- Job: centre section of a 40 x 20 mm servo body; carries motor, gear axes and board. 5,000 a year.
- Datum: body centre, underside.
- Top case meets it at z 23; its rooms end in arcs of R8.95 about x -9.8 and R7.6 about x 11.2. Cover meets it at z 2.7.
- x -9.8: bearing 13 x 4, top at z 23, 310 N sideways; below it a potentiometer, flange at z 17.9, nose 5.
- x 1.2: bush 4 across for a fixed pin of 2.5 with its end chamfered 0.3, ending at z 21.4; a 15.9 wheel turns at z 23.3 to 24.3.
- x 10.2: motor 17 across, face at z 21.5 with its edge chamfered 0.8, nose 3.98; its pinion meshes with that wheel. Above, a 4 mm bush, flange underside z 28.05, inside a turning hat of 7 bore.
- Board top at z 4.
- M2 screws pass at (±17.9, ±7.9). M1.6 screws: motor (12.0, ±4.9), potentiometer (-2.8, ±4.9), top case (-3.5, ±8.1).
- Lead leaves at x -20, z 7.2, through a rubber strain relief; its neck, 6.3 wide with its top at z 9, sits tight in the end wall.

Three gear axes and a bearing under 310 N must keep their places while the motor warms the part, so I mill it from 6061-T6. The deck side comes first, with all gear axes in one setup; the pockets follow from below.

A tower 6.4 mm across carries the high bush and leaves 0.3 mm inside the turning hat. One 4 mm bore runs through it for motor nose, pinion and bush, which keeps them in line. A window 1.6 mm high lets the wheel reach the pinion.

The deck is 5.1 mm thick at the output, enough for the 4 mm bearing seat with the sensor's pilot bored in line below. Over the motor it is 1.5 mm. The seat of the pin's bush is 1.6 mm deep, so one side of it opens into the motor's pocket; the pin stands on the floor that is left, and only the chamfers on its end and on the motor's edge keep pin and motor apart, by 0.18 mm. A partition of 0.95 mm parts the motor from the electronics bay. Two arc-shaped lips, with 0.04 mm of play, locate the top case. The board rests on a ledge 0.6 mm wide, narrower beside the motor.

CAD program (CadQuery, mm):

```python
"""Middle case."""

import math
import cadquery as cq

CASE_L, CASE_W, CASE_R = 40, 20, 1.2
COVER_Z = 2.7
DECK_Z = 23
EDGE = 0.2  # broken edges
LEAD_IN = 0.3
MESH_1 = (0.3, 8, 52, 0.5, -0.5)
MESH_4 = (0.5, 10, 34, 0.5, -0.5)
OUTPUT_X = -9.8
CENTRE_X = OUTPUT_X + MESH_4[0] * (MESH_4[1] + MESH_4[2]) / 2
MOTOR_X = CENTRE_X + MESH_1[0] * (MESH_1[1] + MESH_1[2]) / 2
SECOND_Z = 24.6
HAT_H = 6.1
HAT_T = 2.3
SECOND_PINION_Z = SECOND_Z + HAT_H - HAT_T
END_FLOAT = 0.1
LIGHT_PRESS = 0.01
RUN = 0.03
CENTRE_PIN_Z = 21.4
BUSH_D = 4
BUSH_FLANGE_T = 0.3
LOWER_BEARING = (5, 13, 4)
RING_RELIEF_D, RING_RELIEF_H = 10, 0.1  # clears the inner rings
OUTPUT_ROOM_R = 8.95
TRAIN_ROOM_R, TRAIN_ROOM_END_X = 7.6, 11.2
FIRST_ROOM_D, FIRST_ROOM_H = 16.3, SECOND_Z - DECK_Z  # for the first wheel, which also reaches through the tower's side
LIP_W, LIP_H, LIP_PLAY, LIP_SET_BACK, LIP_LEAD_IN = 1.2, 1.2, 0.04, 2.5, 0.4
TOWER_D, TOWER_Z = 6.4, SECOND_PINION_Z - BUSH_FLANGE_T - END_FLOAT / 2
REBATE_WALL, REBATE_CORNER, REBATE_R = 1, 4.75, 2.8
LEDGE_Z, LEDGE_W = 4, 0.6
HEADROOM_Z, MOTOR_WAY_D = 4.6, 17.55  # only the ledge touches the board, on its bare rim
BAY_Z, BAY_R, PARTITION = 17.9, 2.2, 1
NOTCH_W, NOTCH_Z = 6, 9
MOTOR_D = 17
MOTOR_Z = 21.5
MOTOR_PLAY = 0.1
MOTOR_SCREW_R, MOTOR_SCREW_TURN = 5.2, 70  # not opposite each other, so that the motor goes in one way only
POT_NOSE_D = 5
POT_EAR_R = 8.6
POT_EAR_TURN = 35
CORNER_X, CORNER_Y = 35.8, 15.8
CORNER_CLEAR = 2.2
TOP_SCREW_X = -3.5
TOP_SCREW_Y = 8.1
SMALL_SCREW = 1.6
SMALL_CLEAR = 1.7
TOP_THREAD_L, TOP_DRILL_L = 3.7, 4.3
PITCH = {1.6: 0.35, 2: 0.4, 3: 0.5}
CORNERS = [(sx * CORNER_X / 2, sy * CORNER_Y / 2) for sx, sy in ((-1, -1), (1, -1), (1, 1), (-1, 1))]
TOP_SCREWS = [(TOP_SCREW_X, side * TOP_SCREW_Y) for side in (-1, 1)]
MOTOR_HOLES = [(MOTOR_SCREW_R * math.cos(math.radians(MOTOR_SCREW_TURN)), side * MOTOR_SCREW_R * math.sin(math.radians(MOTOR_SCREW_TURN))) for side in (-1, 1)]
POT_HOLES = [(POT_EAR_R * math.cos(math.radians(POT_EAR_TURN)), side * POT_EAR_R * math.sin(math.radians(POT_EAR_TURN))) for side in (-1, 1)]
MOTOR_SCREWS = [(MOTOR_X + x, y) for x, y in MOTOR_HOLES]
POT_SCREWS = [(OUTPUT_X + x, y) for x, y in POT_HOLES]
UP = (True, True, False)


def level(z, x=0):
    return cq.Workplane("XY", origin=(x, 0, z))


def octagon(inset, z, height):
    """The rebate for board and cover, or a room inside its line; its corners pass the four screws."""
    x, y = CASE_L / 2 - REBATE_WALL - inset, CASE_W / 2 - REBATE_WALL - inset
    cut = REBATE_CORNER - inset * (2 - math.sqrt(2))
    return (
        level(z)
        .box(2 * x, 2 * y, height, centered=UP)
        .edges("|Z").chamfer(cut)
        .edges("|Z").fillet(max(REBATE_R - inset, BAY_R))
    )


def lip(x, room_r, side):
    """An arc on the deck that enters a round end of the top case."""
    radius = room_r - LIP_PLAY - LIP_W / 2
    sweep = math.acos((LIP_SET_BACK + LIP_W / 2) / radius)
    outer, inner = radius + LIP_W / 2, radius - LIP_W / 2

    def at(r, angle):
        return (side * r * math.cos(angle), r * math.sin(angle))

    return (
        level(DECK_Z, x)
        .moveTo(*at(outer, -sweep))
        .threePointArc(at(outer, 0), at(outer, sweep))
        .tangentArcPoint(at(inner, sweep), relative=False)
        .threePointArc(at(inner, 0), at(inner, -sweep))
        .tangentArcPoint(at(outer, -sweep), relative=False)
        .close()
        .extrude(LIP_H)
        .faces(">Z").edges().chamfer(LIP_LEAD_IN)
    )


def bay_room():
    radius = MOTOR_D / 2 + PARTITION + BAY_R
    wall_y = CASE_W / 2 - REBATE_WALL - LEDGE_W
    y = wall_y - BAY_R
    x = MOTOR_X - math.sqrt(radius ** 2 - y ** 2)
    touch_x, touch_y = x + (MOTOR_X - x) * BAY_R / radius, y * (1 - BAY_R / radius)
    # round corners between the side walls and the motor's partition
    beside_motor = (
        level(LEDGE_Z)
        .moveTo(-CASE_L / 2, -wall_y)
        .lineTo(x, -wall_y)
        .tangentArcPoint((touch_x, -touch_y), relative=False)
        .threePointArc((MOTOR_X - MOTOR_D / 2 - PARTITION, 0), (touch_x, touch_y))
        .tangentArcPoint((x, wall_y), relative=False)
        .lineTo(-CASE_L / 2, wall_y)
        .close()
        .extrude(BAY_Z - LEDGE_Z)
    )
    return octagon(LEDGE_W, LEDGE_Z, BAY_Z - LEDGE_Z).intersect(beside_motor)


def headroom():
    height = HEADROOM_Z - LEDGE_Z
    return octagon(LEDGE_W, LEDGE_Z, height).union(level(LEDGE_Z, MOTOR_X).circle(MOTOR_WAY_D / 2).extrude(height))


def round_edges(body, z, diameter, x=0, y=0):
    """The circular edges of that diameter about (x, y) at that height."""
    return body.edges("%CIRCLE").filter(
        lambda e: abs(2 * e.radius() - diameter) < RUN and (e.arcCenter() - cq.Vector(x, y, z)).Length < 0.005
    ).vals()


case = level(COVER_Z).box(CASE_L, CASE_W, DECK_Z - COVER_Z, centered=UP).edges("|Z").fillet(CASE_R)

# on the deck: lips, and the tower for the second gear
case = case.union(lip(OUTPUT_X, OUTPUT_ROOM_R, -1)).union(lip(TRAIN_ROOM_END_X, TRAIN_ROOM_R, 1))
tower = level(DECK_Z, MOTOR_X).circle(TOWER_D / 2).extrude(TOWER_Z - DECK_Z).faces(">Z").edges().chamfer(EDGE)
case = case.union(tower)
case = case.cut(level(DECK_Z, CENTRE_X).box(FIRST_ROOM_D, CASE_W, FIRST_ROOM_H, centered=UP))

# from below: rebate, electronics bay and motor pocket
case = case.cut(octagon(0, COVER_Z, LEDGE_Z - COVER_Z))
case = case.cut(headroom())
case = case.cut(bay_room())
case = case.cut(level(LEDGE_Z, MOTOR_X).circle((MOTOR_D + MOTOR_PLAY) / 2).extrude(MOTOR_Z - LEDGE_Z))
case = case.newObject(round_edges(case, HEADROOM_Z, MOTOR_D + MOTOR_PLAY, MOTOR_X)).chamfer(EDGE)
case = case.cut(level(COVER_Z, -CASE_L / 2).box(4 * (REBATE_WALL + LEDGE_W), NOTCH_W, NOTCH_Z - COVER_Z, centered=UP))

# one bore takes the motor's nose, its pinion and the bush
case = case.cut(level(TOWER_Z, MOTOR_X).circle(BUSH_D / 2).extrude(MOTOR_Z - TOWER_Z))
# the centre pin stands on this seat's floor
case = case.cut(level(DECK_Z, CENTRE_X).circle(BUSH_D / 2).extrude(CENTRE_PIN_Z - DECK_Z))
# seat of the lower bearing, and in line with it the sensor's pilot
case = case.cut(level(DECK_Z, OUTPUT_X).circle((LOWER_BEARING[1] - LIGHT_PRESS) / 2).extrude(-LOWER_BEARING[2]))
case = case.cut(level(DECK_Z, OUTPUT_X).circle(RING_RELIEF_D / 2).extrude(-LOWER_BEARING[2] - RING_RELIEF_H))
case = case.cut(level(DECK_Z, OUTPUT_X).circle(POT_NOSE_D / 2).extrude(BAY_Z - DECK_Z))
case = case.newObject(
    round_edges(case, TOWER_Z, BUSH_D, MOTOR_X)
    + round_edges(case, DECK_Z, BUSH_D, CENTRE_X)
    + round_edges(case, DECK_Z, LOWER_BEARING[1], OUTPUT_X)
).chamfer(LEAD_IN)

case = case.cut(level(DECK_Z).pushPoints(CORNERS).circle(CORNER_CLEAR / 2).extrude(-DECK_Z))
case = case.cut(level(DECK_Z).pushPoints(MOTOR_SCREWS).circle(SMALL_CLEAR / 2).extrude(MOTOR_Z - DECK_Z))
case = case.cut(level(DECK_Z).pushPoints(POT_SCREWS).circle(SMALL_SCREW / 2).extrude(BAY_Z - DECK_Z))  # M1.6
case = case.cut(level(DECK_Z).pushPoints(TOP_SCREWS).circle(SMALL_SCREW / 2).extrude(-TOP_THREAD_L))  # M1.6
case = case.cut(level(DECK_Z).pushPoints(TOP_SCREWS).circle((SMALL_SCREW - PITCH[SMALL_SCREW]) / 2).extrude(-TOP_DRILL_L))

result = case
```
